Sixty of these a year carry reels of metal strip, each about 9 kg, turning slowly on a fixed axle.

Measure along the axle from its bearing shoulder. Two ball bearings, 25 x 42 x 9 mm, fill 0 to 18. A 30 mm circlip keeps them on the axle, from 18 to 19.2, and the axle ends at 21.5. A soft felt ring, 44 to 50 mm in diameter, faces the hub; its free face is at -3, and it should be squeezed by 0.5 mm to keep the reel from running on.

The reel takes the space from 28 to 68. Its bore is 25.2 mm, and the side towards the axle has a notch 5.5 mm wide and 9 mm deep that reaches 20.2 mm from the centre. The hub must turn with the reel. An operator changes it by hand: a thumb screw, M8 x 16 with a 30 mm head, has to clamp it.

Everything is round about one axis, so the hub is turned from C45 bar. It has a 52 mm body that houses the bearings and a 25 mm arbor that carries the reel.

The bearings press into a 41.98 mm bore against a shoulder at 18. A circlip in a 44.5 mm groove holds them from the other side; the wall there is still 3.75 mm. Beyond the shoulder, a 40 mm recess clears the axle's own circlip.

The body starts at -3.5, which squeezes the felt by 0.5 mm. It ends at 28, where the reel rests. A 5 mm dowel, pressed in 17 mm from the centre, drives the reel by its notch. The arbor stops at 67.5, 0.5 mm inside the reel, so the thumb screw clamps the reel and not the arbor.

The reel overhangs: 90 N at 48 puts 90 x 43.5 / 9 = 435 N on the outer bearing, which is light for its size.

CAD program (CadQuery, mm):

```python
"""Reel hub. The axle's bearing shoulder, from which the brief measures, lies at z = 28 here."""

import math
import cadquery as cq

PITCH = {3: 0.5, 4: 0.7, 5: 0.8, 6: 1, 8: 1.25}
THUMB_SCREW = [(8, -16, 0), (30, 0, 6)]  # DIN 653 M8 x 16
DOWEL_D = 5
LEAD_IN = 0.5
BEARING_6905 = (25, 42, 9, 30.5)
SEAT_GRIP = 0.02
SEAT_6905 = BEARING_6905[1] - SEAT_GRIP
BORE_CIRCLIP, BORE_GROOVE_W = (36.3, 44.5, 1.75), 1.85  # DIN 472 for a 42 bore, as it lies in its groove

REEL_W = 40
REEL_BACK = 56
REEL_BLOCK_TOP = 20
REEL_BEARING_Z, ARBOR_D, ARBOR_END = 28, 25, REEL_BACK + REEL_W - 0.5
FELT, FELT_SQUEEZE = (44, 50, 3), 0.5  # soft wool felt; drags with 0.5 N m at most
DRAG_PLATE_T = 2  # carries the felt, and goes on after the hub's circlip
FELT_Z = REEL_BLOCK_TOP + DRAG_PLATE_T
HUB_Z = FELT_Z + FELT[2] - FELT_SQUEEZE
HUB_D = 52
DRIVE_PIN = (0, 17)


def tap_sizes(d, engaged):
    """The core drill and the depths of thread and hole: tapped two pitches past the screw's tip, and drilled three more."""
    depth = math.ceil(engaged + 2 * PITCH[d] - 1e-6)
    return round(d - PITCH[d] + 0.01, 1), depth, depth + math.ceil(3 * PITCH[d])


# Radius and z along the turned outside and back down the bore
profile = [
    (HUB_D / 2 - LEAD_IN, HUB_Z),
    (HUB_D / 2, HUB_Z + LEAD_IN),
    (HUB_D / 2, REEL_BACK - LEAD_IN),
    (HUB_D / 2 - LEAD_IN, REEL_BACK),
    (ARBOR_D / 2, REEL_BACK),
    (ARBOR_D / 2, ARBOR_END - LEAD_IN),
    (ARBOR_D / 2 - LEAD_IN, ARBOR_END),
    (0, ARBOR_END),
    (0, 50),
    (13, 50),
    (13, 48),
    (20, 48),
    (20, 46),
    (SEAT_6905 / 2, 46),
    (SEAT_6905 / 2, HUB_Z + LEAD_IN),
    (SEAT_6905 / 2 + LEAD_IN, HUB_Z),
]
hub = cq.Workplane("XZ").polyline(profile).close().revolve(360, (0, 0, 0), (0, 1, 0))

# Circlip groove
hub = hub.cut(
    cq.Workplane("XY", origin=(0, 0, REEL_BEARING_Z - BORE_GROOVE_W))
    .circle(BORE_CIRCLIP[1] / 2)
    .extrude(BORE_GROOVE_W)
)

# Blind thread for the thumb screw
thread_d, tip, _ = THUMB_SCREW[0]
core, depth, drilled = tap_sizes(thread_d, -tip)
hub = (
    hub.faces(">Z").workplane().hole(core, drilled)
    .faces(">Z").workplane().hole(thread_d, depth)
)

# Drive pin's fitted bore with its lead-in
hub = (
    hub.copyWorkplane(cq.Workplane("XY", origin=(0, 0, REEL_BACK)))
    .pushPoints([DRIVE_PIN])
    .cskHole(DOWEL_D, DOWEL_D + 2 * LEAD_IN, 90)
)

result = hub
```
